This hollow shaft hangs a camera and its tilting frame under a drone and turns them about the upright axis. Heights are below its upper end.

- A reducer's output flange bolts onto the upper end: boss 17.8 across, six M3 screws on a 12 mm circle, reaching 6 deep.
- Two 6803 bearings (17 × 26 × 5) have their inner rings between 2.5 and 40, with a loose sleeve between them. The rings' shoulders are 19.9 across.
- Next come a 1.5 mm spacer and the driven hub, bore 17.04, down to 68.5. A KM2 locknut (M15 × 1, 5 thick) closes the stack. The hub's M4 set screw meets the shaft at 55.
- A tube of 6 mm outside diameter, 5 inside, is bonded 8 deep into the upper end. A 2.5 mm cable runs through it and on through the shaft.
- Loads: 200 N hanging, 10 N m bending, 6 N m torque.
- 60 a year.

The shaft must clamp a whole stack, carry a hanging load and let a cable through. I turn it from 7075-T6, whose strength suits the fine thread and the small M3 threads.

A head 19.8 mm across and 2.5 mm thick bears on the upper inner ring without reaching past its shoulder. Below it the shaft is 17.008 mm, a light press in the bearings, down to 66 mm. The M15 × 1 thread follows, with a relief groove, and ends 1 mm beyond the locknut.

The nut draws rings, sleeve, spacer and hub against the head. Friction from this clamping and the set screw share the 6 N m of torque. The screw's seat is a flat, 0.5 mm deep at 55 mm.

The bore is 8 mm for most of the length, to save weight. It narrows to 5 mm near the top, because 8 mm would leave only 0.5 mm beside the M3 threads. The top is reamed to 6.04 mm for the tube. Bending of 10 N m gives 22 MPa.

The model, in FreeCAD:

```python
"""Pan shaft."""

import math
import FreeCAD as App
import Part
from FreeCAD import Vector

PITCH = {2: 0.4, 2.5: 0.45, 3: 0.5, 4: 0.7, 6: 1.0}
SLIP = 0.04
JOURNAL = 0.008
REAM_SHORT = 0.6  # a blind reamed hole is drilled this much deeper


def polar(r, angle):
    return r * math.cos(math.radians(angle)), r * math.sin(math.radians(angle))


def ring_of(d, count, first=0):
    return [polar(d / 2, first + k * 360 / count) for k in range(count)]


SPAN = {"pan": 40, "roll": 62, "tilt": 15}  # the link's length round its two bearings
HUB_T = {"pan": 27, "roll": 14, "tilt": 8.5}  # the driven link's thickness on the shaft
SPACER_T = 1.5
BEARING_6803 = (17, 19.9, 26, 5)
HEAD_T = 2.5
CUP_HOLES = ring_of(12, 6)
CABLE_TUBE_D = 6
CABLE_TUBE_IN = 8
LOCKNUT = (15, 25, 5)  # KM2, M15 x 1
OUTPUT_R = (BEARING_6803[0] + JOURNAL) / 2


def nut_seat(axis):
    return -SPAN[axis] - SPACER_T - HUB_T[axis]


def set_screw_z(axis):
    return nut_seat(axis) + HUB_T[axis] / 2 + (1 if axis == "tilt" else 0)


def output_profile(axis):
    end, step = nut_seat(axis) - 6, nut_seat(axis) + 2.5
    return [(4, end, 0.3), (LOCKNUT[0] / 2, end, 0.6), (LOCKNUT[0] / 2, step), (OUTPUT_R, step, 0.3), (OUTPUT_R, -HEAD_T), (9.9, -HEAD_T), (9.9, 0, 0.3), ((CABLE_TUBE_D + SLIP) / 2, 0, 0.3),
            ((CABLE_TUBE_D + SLIP) / 2, -CABLE_TUBE_IN - REAM_SHORT), (2.5, -CABLE_TUBE_IN - REAM_SHORT), (2.5, -12), (4, -12.55)]


def output_grooves(axis):
    return [(6.7, nut_seat(axis) + 0.5, nut_seat(axis) + 2.5)]


def chamfered(profile):
    """The corners of a turned profile; a third number chamfers that corner."""
    points = []
    for before, corner, after in zip(profile[-1:] + profile[:-1], profile, profile[1:] + profile[:1]):
        here = Vector(corner[0], 0, corner[1])
        if len(corner) > 2:
            for other in (before, after):
                along = Vector(other[0], 0, other[1]) - here
                along.normalize()
                points.append(here + along * corner[2])
        else:
            points.append(here)
    return points


def revolved(points):
    face = Part.Face(Part.makePolygon(points + points[:1]))
    return face.revolve(Vector(0, 0, 0), Vector(0, 0, 1), 360)


def turn(profile, grooves=()):
    """Revolves (radius, z) corners about Z, and cuts grooves given as (root radius, from, to)."""
    shape = revolved(chamfered(profile))
    for root, low, high in grooves:
        shape = shape.cut(revolved(chamfered([(root, low), (root + 3, low), (root + 3, high), (root, high)])))
    return shape


def drill(shape, places, d, depth):
    for x, y in places:
        shape = shape.cut(Part.makeCylinder(d / 2, depth, Vector(x, y, -depth)))
    return shape


def tap(shape, places, size, depth):
    """A blind thread, with the tapping drill three pitches deeper."""
    shape = drill(shape, places, size, depth)
    return drill(shape, places, size - PITCH[size], depth + 3 * PITCH[size])


def block(x, y, z):
    """A box between two values on each axis."""
    return Part.makeBox(x[1] - x[0], y[1] - y[0], z[1] - z[0], Vector(x[0], y[0], z[0]))


FLAT_R, FLAT_W = 8, 4
axis = "pan"

shaft = turn(output_profile(axis), output_grooves(axis))
shaft = shaft.cut(block((-9, 9), (FLAT_R, 10), (set_screw_z(axis) - FLAT_W / 2 - 0.25, set_screw_z(axis) + FLAT_W / 2 + 0.25)))
shaft = tap(shaft, CUP_HOLES, 3, 7)

result = shaft.removeSplitter()
Part.show(result)
```
